A drone's wing panel has thin skins that need a spanwise tie between them, 14 mm behind the wing's reference line. This is that tie.

Take x along the span and z from the chord plane. The tie fills the space from x = 188 to x = 833. The skins' inner faces are at z = +17.6 and −6.2 at the first end, and at +16.4 and −5.7 at the second, almost straight between. Two ribs, 3 mm thick, cross at x = 400 to 403 and 630 to 633; they can be slotted from the top down to z = 4. The pieces at both ends have pockets 8 mm deep and 7.2 mm high, centred on z = 4. Slots and pockets get the width you need.

At 3 g the air pulls the skins apart with about 30 N per metre. The tie should also space the ribs during assembly. Every gram counts. 60 a year.

The pull is tiny: 30 N per metre on a 2 mm edge is 0.015 MPa. What counts is a straight, light edge to glue to. I laser-cut it from 2 mm spruce with the grain along the span. It weighs about 13 g, where 3 mm plywood would weigh about 30 g.

The web tapers from about 23.4 to 21.8 mm and leaves a 0.19 mm bond line under each skin at its rear face. The skins close in toward the trailing edge, so at the front face the square-cut edges leave 0.3 to 0.4 mm for the glue to fill. Two slots, 3.2 mm wide, open downward and end at z = 4.1. The web drops over the ribs into their own slots, so each piece keeps about half its depth at the crossing, and the slots set the ribs' spacing.

A tenon at each end, 7 mm long and 7 mm high, enters the pocket and holds the web's height while the glue sets.

CAD program (CadQuery, mm):

```python
"""Inner web C, in its place in the aircraft: the brief's reference line lies at z = 225 here, and its chord plane is pitched 2.5 degrees nose up."""

import cadquery as cq

WING_Z, INCIDENCE = 225, 2.5
THICK, CAMBER, EDGE = 0.14, 0.025, 0.7  # thickness and camber by chord, half the trailing edge
BOOM_X = 934
ROOT_X, STUB = 178, 75  # seams where formed skins meet printed pieces
INNER_X = BOOM_X - STUB
PLAN = [(ROOT_X, 133, -109), (INNER_X, 120, -103)]  # x, leading edge, trailing edge
SKIN_SHEET = 1.2
DRAWN_TO = 0.9
SKIN = SKIN_SHEET * DRAWN_TO
PLY = 3
GLUE, BOND = 0.1, 0.19  # bond line on a seat, and on a formed skin
CORE = SKIN + BOND
INNER_RIBS = (400, 630)
SPIGOT = 10
TORQUE_BLOCK = (26, -58, 62)
WEB_Y, WEB_X0, WEB_X1 = -14, ROOT_X + SPIGOT + 0.2, INNER_X - TORQUE_BLOCK[0] - 0.3
WEB_T, WEB_LAP, WEB_TENON = 2, 4, (7, 7)  # thickness; z of the halving; length and height of an inner web's tenons
BOTH = (1, -1)


def edges_at(x):
    """The wing's leading and trailing edge at x."""
    a, b = PLAN
    return tuple(p + (q - p) * (x - a[0]) / (b[0] - a[0]) for p, q in zip(a[1:], b[1:]))


def foil_z(u, depth, side, camber=CAMBER):
    """Height of the upper (1) or lower (-1) face at the share u of the chord: a NACA four-digit section."""
    half = 5 * THICK * depth * (0.2969 * u ** 0.5 - 0.126 * u - 0.3516 * u ** 2 + 0.2843 * u ** 3 - 0.1036 * u ** 4) + EDGE * u
    return side * half + 4 * camber * depth * u * (1 - u)


def wing_z(x, y, side):
    le, te = edges_at(x)
    return foil_z((le - y) / (le - te), le - te, side)


def edge(x, face):
    return (x, face * (min(face * wing_z(x, WEB_Y + s * WEB_T / 2, face) for s in BOTH) - CORE))


stations = (WEB_X0, *INNER_RIBS, WEB_X1)
outline = [edge(x, -1) for x in stations] + [edge(x, 1) for x in stations[::-1]]

web = (
    cq.Workplane("XZ", origin=(0, WEB_Y, 0))
    .polyline(outline)
    .close()
    .extrude(WEB_T / 2, both=True)
    # halvings for the ribs
    .pushPoints([(x + PLY / 2, WEB_LAP + GLUE - 15) for x in INNER_RIBS])
    .rect(PLY + 2 * GLUE, 30)
    .cutBlind(WEB_T, both=True)
    # tenons
    .pushPoints([(WEB_X0, WEB_LAP), (WEB_X1, WEB_LAP)])
    .rect(2 * WEB_TENON[0], WEB_TENON[1])
    .extrude(WEB_T / 2, both=True)
)

result = web.rotate((0, 0, 0), (1, 0, 0), INCIDENCE).translate((0, 0, WING_Z))
```
